Three joints of a robot arm share one worm, so plan for 120 a year. It drives bronze wheels of module 1.5, cut for a single-start right-hand worm of 18 mm pitch diameter. The largest has 36 teeth and gives 40 N m, 60 at peak.

Zero is the point opposite the wheel's centre, positive towards the motor. Angular-contact bearings of 12 x 24 x 6 mm lie from -25 to -19 and from 33 to 39. The far one must slide on; the near one is pressed on first. The worm goes in from the motor's side through a 24 mm bore.

The motor's face is at 51. Its 8 mm shaft reaches back to 33 and has a 3 mm key between 42 and 48. The joint runs in grease, often starting under load, at up to 180 rpm.

The peak thrust is the wheel's tooth force: 60 N m / 27 mm = 2.2 kN, sliding on bronze. That asks for a hard, smooth thread, so the worm is turned and thread-cut in 16MnCr5, case-hardened and polished, with ground journals.

The thread is 26 mm long and 21 mm over its tips, so it passes the 24 mm bore. Bending at the 14.25 mm root is about 85 MPa at peak, with the bearings 58 mm apart.

Between thread and bearings the shaft is 14 mm, which gives each bearing a shoulder. The far journal is 11.99 mm to slide, the near one 12.01 mm to grip.

The motor's shaft enters an 8.02 mm socket inside the near journal, which saves a coupling. The wall there is 2 mm. The key slot starts at 40, just outside the bearing, so the ring sits on an unbroken journal.

CAD program (CadQuery, mm):

```python
"""Worm."""

import math
import cadquery as cq

UP = (0, 0, 1)
RIGHT = (1, 0, 0)
JOURNAL_TIGHT = 0.01
JOURNAL_SLIP = 0.01
WORM_M = 1.5
WORM_D = 18
WORM_L = 26
WORM_JOURNAL = 12 + JOURNAL_TIGHT
FAR_JOURNAL = 12 - JOURNAL_SLIP


def outline(section):
    """A half section, given as (diameter, z) or (diameter, z, chamfer) at each corner, as points (radius, z)."""
    spots, points = [cq.Vector(c[0] / 2, c[1], 0) for c in section], []
    for k, (corner, spot) in enumerate(zip(section, spots)):
        ends = [spot + (spots[(k + i) % len(spots)] - spot).normalized() * corner[2] for i in (-1, 1)] if len(corner) > 2 else [spot]
        points += [(p.x, p.y) for p in ends]
    return points


def turned(section):
    return cq.Workplane("XZ").polyline(outline(section)).close().revolve(360, (0, 0, 0), (0, 1, 0))


def worm_groove(body, module, worm_d, length, middle=0):
    """Cuts a single right-hand start; the groove faces +x at the middle."""
    lead, flank = math.pi * module, math.tan(math.radians(20))
    width = lambda r: lead / 4 + (r - worm_d / 2) * flank
    root, over = worm_d / 2 - 1.25 * module, worm_d / 2 + 1.2 * module
    turn = (
        cq.Workplane("XZ")
        .polyline([(root, -width(root)), (over, -width(over)), (over, width(over)), (root, width(root))])
        .close()
        .sweep(cq.Wire.makeHelix(lead, lead, worm_d / 2), isFrenet=True)
    )
    turns = math.ceil(length / 2 / lead + 0.5)
    for k in range(-turns, turns):
        body = body.cut(turn.translate((0, 0, middle + k * lead)))
    return body


def slot(plane, length, width, depth):
    """A round-ended slot along the plane's x, into the face that it lies on."""
    return cq.Workplane(plane).slot2D(length, width).extrude(-depth)


WORM_BLANK = [(0, -WORM_L / 2), (WORM_D + 2 * WORM_M, -WORM_L / 2, 2), (WORM_D + 2 * WORM_M, WORM_L / 2, 2), (0, WORM_L / 2)]
WORM_SHAFT = [(0, -25), (FAR_JOURNAL, -25, 0.5), (FAR_JOURNAL, -19), (14, -19), (14, 33), (WORM_JOURNAL, 33), (WORM_JOURNAL, 48.5, 0.5), (8.02, 48.5, 0.3), (8.02, 32), (0, 32)]

worm = worm_groove(turned(WORM_BLANK), WORM_M, WORM_D, WORM_L)
worm = worm.union(turned(WORM_SHAFT))  # journals for 7901 bearings, socket for the motor's 8 mm shaft
worm = worm.cut(slot(cq.Plane(origin=(6.5, 0, 47), xDir=UP, normal=RIGHT), 14, 3, 4))  # for its 3 mm key

result = worm
```
